One side panel for a rail cart, front left. Heights are from the rail head, lengths forward from the cart's middle.

It closes the side between a bottom flange (top at 70) and a side channel (underside at 490), leaning outward 21° from the vertical, and runs from 0 to 1,850. Upright ribs stand behind it at 700 and 1,400; a closing gusset ends at 1,850.

Two things behind it need access. A motor brake is centred at 1,635, about 250 up; a fitter works on it with both hands, and a bolted cover with four M8 screws on 360 (along) by 260 closes that opening. A control box is centred at 1,050 and 270 up. Its lid, 616 long and 328 high, comes straight out sideways. The panel stiffens the side but carries no deck load directly. Thirty a year.

A flat plate with two openings suits laser cutting. It's S235, 1,850 × 445 mm, and 12 mm thick so that the cover's M8 threads have enough depth.

The brake window is 330 × 360 mm with 20 mm corners, centred at 1,635. Its four tapped holes lie 15 mm outside the window's sides.

The control box window is 640 × 372 mm, measured on the slope. Leaning 21° and 12 mm thick, the plate leaves about 343 mm of clear height for a lid moving level. The 328 mm lid therefore passes with 5 mm or more above and below, and 12 mm at each end.

Between the windows stands a 100 mm strip, and the rib at 1,400 lies behind it. The rib at 700 is just past the second window. About 28 mm of plate remains below the larger window and 45 above, so each edge can still be welded along its full length.

The part in FreeCAD (millimetres):

```python
"""Window skirt. The control box sits recessed behind its second window.

Origin in the middle of the foot, on the outer face: 925 forward of the cart's middle and 70 over the rail head.
X runs toward the cart's rear, Y up the slope, Z inward; places along the cart, such as motor_y, count forward as negative.
"""

import math
import FreeCAD as App
import Part
from FreeCAD import Vector

deck_z = 650
wheelbase = 4300
axle_y = wheelbase / 2
plate_t, rib_t = 20, 12
under_z = deck_z - plate_t
fascia = (140, 60, 8)                       # channel: height, flange, wall
fascia_z = under_z - fascia[0]
sole_z = 45
sole_t = 25
sole_top = sole_z + sole_t
skirt_y = 1850
skirt_angle = 21
skirt_slope = math.radians(skirt_angle)
skirt_h = (fascia_z - sole_top - rib_t * math.sin(skirt_slope)) / math.cos(skirt_slope)
service_window, service_s = (330, 360), 210             # its size, and its middle up the skirt
service_bolt_pitch = (360, 260)
stages = [(6, 14, 51), (3.5, 19, 81), (2.5, 20, 96)]        # module, pinion, wheel; from the output back
shaft_offsets = [sum(m * (a + b) / 2 for m, a, b in stages[:k]) for k in range(4)]
motor_y = -axle_y + shaft_offsets[3]
cabinet_y, cabinet_z = -1050, 270


def window(middle, width, height, radius):
    """A block with rounded corners, as thick as the skirt, to cut a window around middle (x, y)."""
    block = Part.makeBox(width, height, rib_t, Vector(middle[0] - width / 2, middle[1] - height / 2, 0))
    return block.makeFillet(radius, [e for e in block.Edges if e.BoundBox.ZLength > rib_t / 2])


def grid(pitch):
    return [(sx * pitch[0] / 2, sy * pitch[1] / 2) for sy in (-1, 1) for sx in (-1, 1)]


def service_at(side):
    """The middle of the service window in a front skirt."""
    return -side * (motor_y + skirt_y / 2), service_s


def service_bolts(side):
    return [(service_at(side)[0] + x, service_s + y) for x, y in grid(service_bolt_pitch)]


def front_skirt(side):
    """The panel with its brake window and the cover's tapped holes; side is -1 on the cart's left."""
    panel = Part.makeBox(skirt_y, skirt_h, rib_t, Vector(-skirt_y / 2, 0, 0))
    panel = panel.cut(window(service_at(side), *service_window, 20))
    for x, y in service_bolts(side):
        panel = panel.cut(Part.makeCylinder(8 / 2, rib_t + 2, Vector(x, y, -1)))    # M8
    return panel


cabinet_at = (cabinet_y + skirt_y / 2, (cabinet_z - sole_top) / math.cos(skirt_slope))

result = front_skirt(-1).cut(window(cabinet_at, 640, 372, 10))
Part.show(result)
```
